This is the chest of a man-sized robot, a visible cover in front of a steel frame that carries a heavy screen. 100 a year, indoors. Heights are from the floor; x runs across and y to the rear from the neck's axis.

- The back half meets it at y = 0, with a 1 mm seam.
- Waist at 840 mm: 228 mm wide, 98 mm forward. M4 inserts lie behind the skin at x = ±42, height 853.
- Neck: 90 mm across up to 1,268 mm. M3 inserts lie behind the skin at height 1,261, at 28 and 52 degrees each side of straight ahead. A collar 114 mm across starts at 1,270 mm. Under it the cover has a notch at the throat, 28 mm wide from 1,240 mm up, which the inserts' ring closes from behind.
- Shoulders fit a half width of 146 mm at 1,160 mm.
- Four bars, 19 mm across, run forward at x = ±40, heights 885 and 965. They flex under load and must not touch the cover.
- The screen's leads pass a grommet for a 32 mm hole at x = 0, height 892.
- A 22 mm push button sits at x = −84, height 903.

The bars carry the screen, so this cover only has to hold its shape and look good. I vacuum-form it in ABS over a one-sided tool, drawn forward with 2 degrees of draft, 3.7 mm thick, and paint it. The chest swells to 120 mm forward and narrows again to waist and neck. Drawn forward, none of that is an undercut.

The holes for the bars are 23 mm, so 2 mm stay free all round and a push on the screen doesn't reach the skin. Between them and the 32 mm hole for the leads, 13 mm of skin remain. The button's hole is 22.5 mm and square to the surface.

Two M4 and four M3 screws hold the cover, all countersunk flush and driven from outside. The screen, its bracket on the bars and the arms must come off first: the bracket hides the M4 screws, and the shoulders stand in the cover's way forward. A notch 28 mm wide is routed at the throat, from 1,240 mm up.

CAD program (build123d, mm):

```python
"""Torso front. It has a notch at the throat, under the collar."""

import math
from bisect import bisect
from functools import cache
from itertools import accumulate
from build123d import *

TUBE = 25.4
TUBE_WALL = 1.5
CLEAR = {3: 3.4, 4: 4.5, 5: 5.5, 6: 6.6, 8: 9}
TRIM = 0.09
TORSO_ROWS = [(815, 114, -98, 98, 2.2, 2.2), (885, 114, -98, 98, 2.2, 2.2), (920, 118, -99, 95, 2.3, 2.3), (945, 124, -105, 93, 2.6, 2.4),
              (972, 131, -116, 93, 2.9, 2.5), (1030, 137, -120, 95, 2.9, 2.6), (1090, 141, -113, 96, 2.8, 2.7), (1160, 146, -92, 90, 2.7, 2.7),
              (1203, 140, -75, 77, 2.6, 2.6), (1227, 112, -61, 63, 2.4, 2.4), (1240, 72, -52, 53, 2.1, 2.1), (1254, 48, -46, 46, 2, 2),
              (1268, 45, -45, 45, 2, 2), (1295, 45, -45, 45, 2, 2)]
SEAM = 1
WAIST_Z = 840
STUB_Z = 1268.5
SHELL_WALL, DRAFT = 3.7, 2
BUTTON_X = -84
BUTTON_Z = 903
BUTTON_HOLE = 22.5
STUB_SCREW_Z, STUB_SCREW_ANGLES = 1261, (-142, -118, -62, -38, 50, 130)
THROAT_W, THROAT_Z, THROAT_R = 28, 1240, 5
WAIST_SCREW_X = 42
WAIST_SCREW_Z = 853
GROMMET_Z, GROMMET_HOLE = 892, 32
SPACER_HOLE = 23
SPACER_Z = (885, 965)
MAST_X = 40
MAST_Y = -48
X, Y, Z = Vector(1, 0, 0), Vector(0, 1, 0), Vector(0, 0, 1)
ADD, CUT, KEEP = Mode.ADD, Mode.SUBTRACT, Mode.INTERSECT
SIDES = (1, -1)
UPRIGHT = Plane((0, 0, 0), x_dir=Z, z_dir=Y)


def polar(radius, angle):
    return radius * math.cos(math.radians(angle)), radius * math.sin(math.radians(angle))


def slab(x=2000, y=2000, z=4000):
    """A box between limits; a single number is a width about zero."""
    (x0, x1), (y0, y1), (z0, z1) = (sorted(v) if isinstance(v, tuple) else (-v / 2, v / 2) for v in (x, y, z))
    return Solid.make_box(x1 - x0, y1 - y0, z1 - z0, Plane((x0, y0, z0)))


def block(x=2000, y=2000, z=4000, mode=ADD):
    add(slab(x, y, z), mode=mode)


def rod(point, along, d, length):
    return Solid.make_cylinder(d / 2, length, Plane(point, z_dir=along))


def boss(points, along, d, length, mode=ADD):
    add([rod(p, along, d, length) for p in points], mode=mode)


def drill(points, along, d, depth):
    boss(points, along, d, depth, CUT)


def spun(*outline):
    """A solid of revolution about z, from (radius, height) corners."""
    return Solid.revolve(Face(Wire.make_polygon([(r, 0, z) for r, z in outline])), 360, Axis.Z)


def countersink(places, d):
    """Through holes for ISO 10642 screws, whose heads lie at the places."""
    head, hole = 1.12 * d + 0.05, CLEAR[d] / 2
    sink = spun((0, 2), (head + 2, 2), (hole, hole - head), (hole, -8), (0, -8)).transform_geometry(Matrix())
    add([p * sink for p in places], mode=CUT)


def prism(face, way):
    return Solid.extrude(face, way)


def rounded_box(plane, width, height, radius, depth):
    """A box with round corners, standing on the plane."""
    face = Face.make_rect(width, height)
    return prism(plane * face.fillet_2d(radius, face.vertices()), plane.z_dir * depth)


def even(rows, count):
    """Rows at even steps, on smooth curves that pass through the given ones and never overshoot them."""
    steps = [math.hypot(b[0] - a[0], max(abs(v - u) for u, v in zip(a[1:4], b[1:4]))) for a, b in zip(rows, rows[1:])]
    rates = [[(v - u) / h for u, v in zip(a, b)] for a, b, h in zip(rows, rows[1:], steps)]
    slopes = [rates[0], *([2 * p * q / (p + q) if p * q > 0 else 0 for p, q in zip(a, b)] for a, b in zip(rates, rates[1:])), rates[-1]]
    out = []
    for i in range(count):
        s, k = i * sum(steps) / (count - 1), 0
        while k < len(steps) - 1 and s > steps[k]:
            s, k = s - steps[k], k + 1
        t, h = s / steps[k], steps[k]
        out.append([(1 + 2 * t) * (1 - t) ** 2 * a + t * (1 - t) ** 2 * h * p + t * t * (3 - 2 * t) * b + t * t * (t - 1) * h * q
                    for a, b, p, q in zip(rows[k], rows[k + 1], slopes[k], slopes[k + 1])])
    return out


def arch(s, half, high, fullness, draft):
    """Thirteen even points over one half of a section, which leans in from the parting by the draft."""
    lean, turns = math.tan(math.radians(draft)) * abs(high), [k * math.pi / 400 for k in range(401)]
    rise = [math.sin(t) ** (2 / fullness) if 0 < k < 400 else 0 for k, t in enumerate(turns)]
    fine = [Vector(s, (half - lean * r) * math.copysign(abs(math.cos(t)) ** (2 / fullness), math.cos(t)), high * r) for t, r in zip(turns, rise)]
    run = [0, *accumulate((b - a).length for a, b in zip(fine, fine[1:]))]
    spots = [(bisect(run, d := run[-1] * k / 12) - 1, d) for k in range(1, 12)]
    return [fine[0], *(fine[i] + (fine[i + 1] - fine[i]) * ((d - run[i]) / (run[i + 1] - run[i])) for i, d in spots), fine[-1]]


def arch_edge(points, draft):
    step, lean = sum((b - a).length for a, b in zip(points, points[1:])) / 12, math.tan(math.radians(draft))
    ways = [Vector(0, -lean, way * math.copysign(1, points[6].Z)).normalized() * step for way in SIDES]
    return Edge.make_spline(points, ways, parameters=list(range(13)), scale=False)


def sculpted(rows, plane, count, wall=0, draft=0):
    """A smooth solid through the rows; with a wall, the room inside a shell of that thickness."""
    rows = even(rows, count)
    halves = [[arch(r[0], r[1], r[2 + side], r[4 + side], draft) for r in rows] for side in (0, 1)]

    def inward(net, i, j):
        along = net[min(i + 1, count - 1)][j] - net[max(i - 1, 0)][j]
        across = net[i][j + 1] - net[i][j - 1] if 0 < j < 12 else Z
        normal = along.cross(across).normalized()
        return net[i][j] - normal * wall * math.copysign(1, normal.Y * net[i][j].Y + normal.Z * net[i][j].Z)

    halves = [[[inward(net, i, j) for j in range(13)] for i in range(count)] for net in halves]
    for end in (0, -1):
        s = halves[0][end][0].X
        for net in halves:
            net[end] = [Vector(s, p.Y, p.Z) for p in net[end]]
    return Solid.make_loft([plane * Wire([arch_edge(net[i], draft) for net in halves]) for i in range(count)])


@cache
def torso_body(wall=0):
    return sculpted(TORSO_ROWS, UPRIGHT, 40, wall, DRAFT)


def on_skin(body, inside, way):
    """The place where a line from inside leaves the body, with its z axis along the outward normal."""
    hits = body.find_intersection_points(Axis(inside, way))
    point, normal = max(hits, key=lambda hit: hit[0].dot(Vector(way)))
    return Location(Plane(point, x_dir=Z.cross(normal), z_dir=normal))


@cache
def button_place():
    return on_skin(torso_body(), (BUTTON_X, 0, BUTTON_Z), -Y)


@cache
def waist_screws():
    return [on_skin(torso_body(), (sx * WAIST_SCREW_X, 0, WAIST_SCREW_Z), Y * sy) for sy in (-1, 1) for sx in SIDES]


@cache
def stub_screws():
    ways = [Vector(*polar(1, a)) for a in STUB_SCREW_ANGLES]
    return [on_skin(torso_body(), (0, 0, STUB_SCREW_Z), way) for way in ways]


def spacer_points():
    return [(s * MAST_X, MAST_Y + TUBE / 2 - TUBE_WALL, z) for z in SPACER_Z for s in SIDES]


with BuildPart() as torso:
    add(torso_body())
    block(y=(-300, -SEAM / 2), z=(WAIST_Z + TRIM, STUB_Z), mode=KEEP)
    add(torso_body(SHELL_WALL), mode=CUT)
    drill(spacer_points(), -Y, SPACER_HOLE, 150)
    drill([(0, 0, GROMMET_Z)], -Y, GROMMET_HOLE, 200)
    add(rounded_box(Plane((0, 0, STUB_Z), x_dir=X, z_dir=-Y), THROAT_W, 2 * (STUB_Z - THROAT_Z), THROAT_R, 100), mode=CUT)
    add(button_place() * rod((0, 0, 5), -Z, BUTTON_HOLE, 20), mode=CUT)
    countersink(waist_screws()[:2], 4)
    countersink(stub_screws()[:4], 3)

result = torso.part
```
